Please design the small gear on the motor of a toy quadcopter's rotor drive. Measure heights from the motor's front face.

The motor shaft is 1.0 mm across and 5 mm long, and is knurled to 1.08 mm from 1.4 to 4.5 mm. The mating gear is acetal: 47 teeth, module 0.4, 20 degrees, profile shift -0.3, at 11.2 mm centres, with its face from 2.0 to 4.4 mm. It floats 0.2 mm along its axis. The deck that the shaft passes through has its top at 0.95 mm and a 5.2 mm hole.

The speed is 32,000 rpm and the torque 0.86 mN m, in both senses of rotation. It runs dry and open to household dust, beside a warm motor. The need is 400,000 a year.

At module 0.4 and 11.2 mm centres the two wheels share 56 teeth, which leaves 9 here. So few teeth would be badly undercut, so the profile is shifted outward by 0.3, which matches the gear's -0.3 and thickens the roots.

The tooth force is 0.86 / 1.8 = 0.48 N, small enough for a plastic. PA6 is tough and runs well dry against acetal. Injection moulding gives teeth and bore in one shot.

The bore is 0.99 mm, held to ±0.05. The 1.08 mm knurl therefore always bites, by 0.04 to 0.14 mm, and about 0.9 mm of nylon remains between bore and tooth root to carry the strain. A cone at the lower end leads the shaft in.

The pinion is 3.7 mm long against a 2.4 mm gear face. It covers the whole knurl, and the gear stays in full mesh as it floats.

The model, in build123d:

```python
"""Pinion. z = 0 is its lower end, which sits 1.1 mm above the motor's front face."""

import math
from build123d import *

MODULE = 0.4
PINION_TEETH = 9
SHIFT = 0.3
ADDENDUM = 0.92
BACKLASH = 0.12
MOTOR_SHAFT_D = 1
PINION_H = 3.7
PINION_GRIP = 0.01
UP = (Align.CENTER, Align.CENTER, Align.MIN)


def slab(sketch, z0, z1, draft=0):
    """A sketch raised from z0 to z1, narrowing on the way by the draft."""
    return extrude((Pos(0, 0, z0) * sketch).faces(), abs(z1 - z0), dir=(0, 0, z1 - z0), taper=draft, mode=Mode.PRIVATE)


def teeth(count, shift):
    """An involute spur wheel, 20 degrees, with a tooth on +x."""
    pressure, pitch = math.radians(20), MODULE * count / 2
    base, tip, root = pitch * math.cos(pressure), pitch + MODULE * (ADDENDUM + shift), pitch - MODULE * (1.2 - shift)
    involute = lambda angle: math.tan(angle) - angle
    thick = (MODULE * (math.pi / 2 + 2 * shift * math.tan(pressure)) - BACKLASH / 2) / (2 * pitch)
    half = lambda r: thick + involute(pressure) - involute(math.acos(min(base / r, 1)))
    low, edges = max(base, root), []
    for k in range(count):
        at = lambda r, s, k=k: (r * math.cos(2 * math.pi * k / count + s * half(r)), r * math.sin(2 * math.pi * k / count + s * half(r)))
        for s in (-1, 1):
            edges.append(Edge.make_three_point_arc(at(low, s), at((low + tip) / 2, s), at(tip, s)))
            if root < base:
                edges.append(Edge.make_line(at(root, s), at(base, s)))
        edges += [Edge.make_line(at(tip, -1), at(tip, 1)), Edge.make_line(at(root, 1), at(root, -1, k + 1))]
    face = Face(Wire(edges))
    return face if face.normal_at().Z > 0 else -face


with BuildPart() as pinion:
    add(slab(teeth(PINION_TEETH, SHIFT), 0, PINION_H))
    Cylinder((MOTOR_SHAFT_D - PINION_GRIP) / 2, PINION_H, align=UP, mode=Mode.SUBTRACT)
    Cone(MOTOR_SHAFT_D / 2 + 0.2, 0.3, 0.4, align=UP, mode=Mode.SUBTRACT)

result = pinion.part
```
